A sub-micro servo needs its underside closed, its motor held up in its seat and its circuit board protected (mm; z from the servo's base, x and y from its centre). The cover meets the middle case at z = 6.4, where four tongues hang 0.7 down at x = ±4.4, y = ±8.5 and a 1.1 thick lead is laid across the rear rim, in a notch 0.9 high in the middle case; four 1.0 screws with heads 1.9 across and 0.5 high enter from below at x = ±4.3, y = ±10.4 and may not stand proud. Inside, a 9.0 × 20.6 board has its underside at z = 1.35 with eight solder joints reaching 0.6 lower, the motor's can, 10.0 across with flats at x = ±4.0, comes down to z = 1.95 and its 3.0 tail ends at z = 1.0 at y = −5.65, a push on the output comes down through the board, and the whole must pass a 24 × 12 opening; 50,000 covers are needed a year.

The solder joints set the floor. It is 1.0 thick, but joints 0.6 long under a board at z = 1.35 reach down to 0.75. Wells 0.35 deep lie under them, which leaves 0.65 of floor and 0.1 of clearance.

A ring on the floor stands at z = 1.04, so the motor's tail bends the floor by 0.04 and the floor acts as the spring that holds the motor up. No extra part is needed.

Pads round the corner posts end 0.05 below the board. They back it when the output is pushed, without pressing on it at rest.

The posts carry the screws through to the rim. Their head seats are 0.55 deep and open to the corners, so the 0.5 heads stay inside the base.

ABS is moulded with half a degree of draft on the walls and posts, inside and out, and the cover comes from the mould with all these heights in one piece. The four screw holes are still drawn straight, 1.1 wide over a length of 5.85; they must widen to 1.2 at the rim before the mould is cut, so that their core pins draw freely.

CAD program (FreeCAD, mm):

```python
"""Bottom cover."""

import math
import FreeCAD as App
import Part
from FreeCAD import Vector

slip = 0.05
case_l = 23.6
case_w = 11.5
corner_r = 1.0
draft_angle = 0.5
wall, plate_t = 1.0, 1.05  # side walls; end walls
floor_t, deck_t = 1.0, 1.05
low_seam = 6.4
deck_z = 13.8  # top of the middle case's gear deck; the motor seats against its underside
deck_under = deck_z - deck_t
pilot_play = 0.05
lead_in, inside_r = 0.15, 0.3
base_edge_r = 0.15
screw_x, screw_y = 4.3, 10.4
screw_seat_z, screw_seat_r = 0.55, 1.02
screw_hole_d = 1.1
post_r = 1.5
board_pad_r = 2.2
output_y = 6.0
centres, motor_centres = 5.85, 5.8
pin_y = output_y - centres
motor_y = pin_y - motor_centres
motor_d = 10.0
motor_flats = 8.0
motor_l = 10.8
motor_tail_l = 0.95
tag_x = 3.0
motor_seat_d, motor_seat_bore, motor_preload = 2.6, 1.4, 0.04  # the cover's floor is the spring
leg_x = -3.3
leg_pitch = 1.6
board_t = 0.6
board_z = deck_under - motor_l - board_t
tag_hole_d, leg_hole_d, wire_hole_d = 1.1, 0.9, 0.6
wire_hole_y, wire_hole_pitch = 7.5, 1.3
tag_spots = [(side * tag_x, motor_y) for side in (-1, 1)]
leg_spots = [(leg_x, output_y + k * leg_pitch) for k in (-1, 0, 1)]
wire_spots = [(k * wire_hole_pitch, wire_hole_y) for k in (1, 0, -1)]  # signal, supply, ground
solder_room, solder_rim = 0.7, 0.3  # for the hand-soldered joints: under the board, and round their holes
lean = math.tan(math.radians(draft_angle))
corners = [(sx * screw_x, sy * screw_y) for sx in (-1, 1) for sy in (-1, 1)]


def rounded_rectangle(width, length, radius, z=0.0):
    """A wire round the z axis at height z."""
    x, y = width / 2 - radius, length / 2 - radius
    arcs = [
        Part.makeCircle(radius, Vector(cx, cy, z), Vector(0, 0, 1), start, start + 90)
        for cx, cy, start in ((x, y, 0), (-x, y, 90), (-x, -y, 180), (x, -y, 270))
    ]
    edges = []
    for arc, following in zip(arcs, arcs[1:] + arcs[:1]):
        edges.append(arc)
        edges.append(Part.makeLine(arc.valueAt(arc.LastParameter), following.valueAt(following.FirstParameter)))
    return Part.Wire(edges)


def drafted_box(width, length, z, depth):
    """A box that narrows with the draft from height z. A negative depth goes down."""
    x, y, h = width / 2, length / 2, abs(depth)
    inset = lean * h
    box = Part.makeWedge(-x, 0, -y, -y + inset, -x + inset, x, h, y, y - inset, x - inset)
    turned = box.rotated(Vector(0, 0, 0), Vector(1, 0, 0), math.copysign(90, depth))
    return turned.translated(Vector(0, 0, z))


def case_outline(z, inset=0.0):
    """The case's section at height z, drawn in by inset."""
    return rounded_rectangle(case_w - 2 * inset, case_l - 2 * inset, max(corner_r - inset, 0.2), z)


def case_room(z, depth, post=post_r):
    """The drafted room behind an open end at height z, with a screw post in each corner. A negative depth goes down."""
    way = int(math.copysign(1, depth))
    room = drafted_box(case_w - 2 * wall, case_l - 2 * plate_t, z, depth)
    room = room.makeFillet(inside_r, [e for e in room.Edges if abs(e.CenterOfMass.z - z - depth) < 0.001])
    reach = abs(depth) + 2 * lead_in
    radii = (post, post + lean * reach)[::way]
    return room.cut([Part.makeCone(*radii, reach, Vector(x, y, min(z, z + depth) - lead_in)) for x, y in corners])


def motor_room(z, depth):
    """What the motor's can needs of the two front posts, behind an open end at height z. A negative depth goes down."""
    can_r = motor_d / 2 + slip
    can = Part.makeCone(
        can_r + lean * abs(depth), can_r, abs(depth), Vector(0, motor_y, z), Vector(0, 0, math.copysign(1, depth))
    )
    flats = drafted_box(motor_flats + 0.4, motor_d - 0.8, z, depth).translated(Vector(0, motor_y, 0))
    return can.common(flats)


cover = Part.makeLoft([case_outline(0, lean * low_seam), case_outline(low_seam)], True, True)
cover = cover.makeFillet(base_edge_r, [e for e in cover.Edges if abs(e.CenterOfMass.z) < 0.001])
cover = cover.cut(case_room(low_seam, floor_t - low_seam))
cover = cover.cut(motor_room(low_seam, board_z - low_seam))

# Pads over the screw heads; they back the board without pressing it
pad_h = board_z - pilot_play - floor_t
pad_limit = Part.Face(rounded_rectangle(case_w - wall, case_l - wall, corner_r - wall / 2, floor_t))
pad_limit = pad_limit.extrude(Vector(0, 0, pad_h))
pads = [Part.makeCylinder(board_pad_r, pad_h, Vector(x, y, floor_t)).common(pad_limit) for x, y in corners]
cover = cover.fuse(pads).removeSplitter()

# A well under each solder joint: the motor's tags, the potentiometer's legs and the lead's clipped ends
well_depth = floor_t - (board_z - solder_room)
wells = []
for spots, hole_d in ((tag_spots, tag_hole_d), (leg_spots, leg_hole_d), (wire_spots, wire_hole_d)):
    top_r = hole_d / 2 + solder_rim
    bottom_r = top_r - well_depth * math.tan(math.radians(20))
    for x, y in spots:
        wells.append(Part.makeCone(bottom_r, top_r, well_depth, Vector(x, y, floor_t - well_depth)))
cover = cover.cut(wells)

# A ring bears on the motor's tail and holds the motor against the deck
ring_h = deck_under - motor_l - motor_tail_l + motor_preload - floor_t
ring_base = Vector(0, motor_y, floor_t)
ring = Part.makeCylinder(motor_seat_d / 2, ring_h, ring_base)
ring = ring.cut(Part.makeCylinder(motor_seat_bore / 2, ring_h, ring_base))
cover = cover.fuse(ring).removeSplitter()

# The screw heads lie in seats that are open to the corners
seat = Part.Face(rounded_rectangle(4 * screw_seat_r, 4 * screw_seat_r, screw_seat_r))
seat = seat.extrude(Vector(0, 0, screw_seat_z))
cover = cover.cut([
    seat.translated(Vector(sx * (screw_x + screw_seat_r), sy * (screw_y + screw_seat_r), 0))
    for sx in (-1, 1) for sy in (-1, 1)
])
cover = cover.cut([Part.makeCylinder(screw_hole_d / 2, low_seam, Vector(x, y, 0)) for x, y in corners])

result = cover.removeSplitter()
Part.show(result)
```
